A 200 W motor turns a robot's forearm through a toothed belt, HTD 5M, 9 mm wide and 330 mm long, and this part drives the belt from the motor's shaft. The shaft end is 11 mm in diameter and 11 mm long from its shoulder, with a 4 x 4 x 8 key and an M3 thread in its end; the driven pulley has 36 teeth, stands 89.5 mm away and must turn 1.5 times slower. Torque peaks at 1.8 N m and speed at 3,400 rpm in both directions, the endless belt goes on after both pulleys are fitted, and the yearly need is 300.

The ratio asks for 36 / 1.5 = 24 teeth, which also suits the belt: 2 × 89.5 + 30 × 5 + 1 = 330 mm. The diameter over the teeth comes to 37 mm. Both edges of every groove have a radius of 0.4 mm: left sharp, they would cut into the roots of the belt's teeth. A 3 mm end mill, parallel to the bore, follows grooves and radii in one path; a form cutter would run into the fixed rim.

Peak belt pull is 1.8 / 0.0191 = 94 N, so strength isn't the issue and low inertia is welcome. I turn it from 6061-T6, mill the grooves and broach the keyway. On the key's 4 mm of straight flank, which stands 1.5 mm into the hub, the pressure is 327 / (4 × 1.5) = 55 MPa, well within the aluminium.

Only the motor side has a fixed rim, 3 mm high. The other side is open, so the belt slips on last and the end mill comes in freely; a loose disc under the end screw closes it. The toothed face is 10 mm wide for the 9 mm belt. The whole pulley is 11.5 mm long, 0.5 more than the shaft end, so the screw pulls it against the shoulder and not against the shaft.

CAD program (CadQuery, mm):

```python
"""J4 motor pulley."""

import math
import cadquery as cq

LEAD_IN = 0.4  # chamfer of seats and spigots
SHAFT = 11  # J4: 200 W, 0.64 N m
KEY_WIDTH, KEYWAY_DEPTH = 4, 1.8  # DIN 6885 A
BELT_PITCH = 5
PULLEY_TEETH = 24
PULLEY_GROOVE, PULLEY_GROOVE_DEPTH, PITCH_LINE = 3.3, 2.2, 0.57
GROOVE_LENGTH = 6  # of the slots that cut the grooves, open past the tips
TIP_ROUNDING = 0.4  # of the grooves' outer edges, which would cut into the belt if sharp
PULLEY_WIDTH, PULLEY_RIM, RIM_RISE = 11.5, 1.5, 3

keyway_top = SHAFT / 2 + KEYWAY_DEPTH  # from the axis to the floor of the hub's keyway
tip = PULLEY_TEETH * BELT_PITCH / (2 * math.pi) - PITCH_LINE

body = (
    cq.Workplane("XY")
    .circle(tip + RIM_RISE)
    .extrude(PULLEY_RIM)
    .faces(">Z")
    .workplane()
    .circle(tip)
    .extrude(PULLEY_WIDTH - PULLEY_RIM)
    .faces(">Z")
    .workplane()
    .hole(SHAFT)
    .faces("<Z")
    .edges(cq.selectors.RadiusNthSelector(0))
    .chamfer(LEAD_IN)
)

grooves = (
    cq.Workplane("XY", origin=(0, 0, PULLEY_RIM))
    .polarArray(tip - PULLEY_GROOVE_DEPTH + GROOVE_LENGTH / 2, 0, 360, PULLEY_TEETH)
    .slot2D(GROOVE_LENGTH, PULLEY_GROOVE)
    .extrude(PULLEY_WIDTH)
)

keyway = (
    cq.Workplane("XY")
    .center(keyway_top / 2, 0)
    .rect(keyway_top, KEY_WIDTH)
    .extrude(PULLEY_WIDTH)
)

result = (
    body.cut(grooves)
    .edges("|Z")
    .filter(lambda e: abs(math.hypot(e.Center().x, e.Center().y) - tip) < 0.01)
    .fillet(TIP_ROUNDING)
    .cut(keyway)
)
```
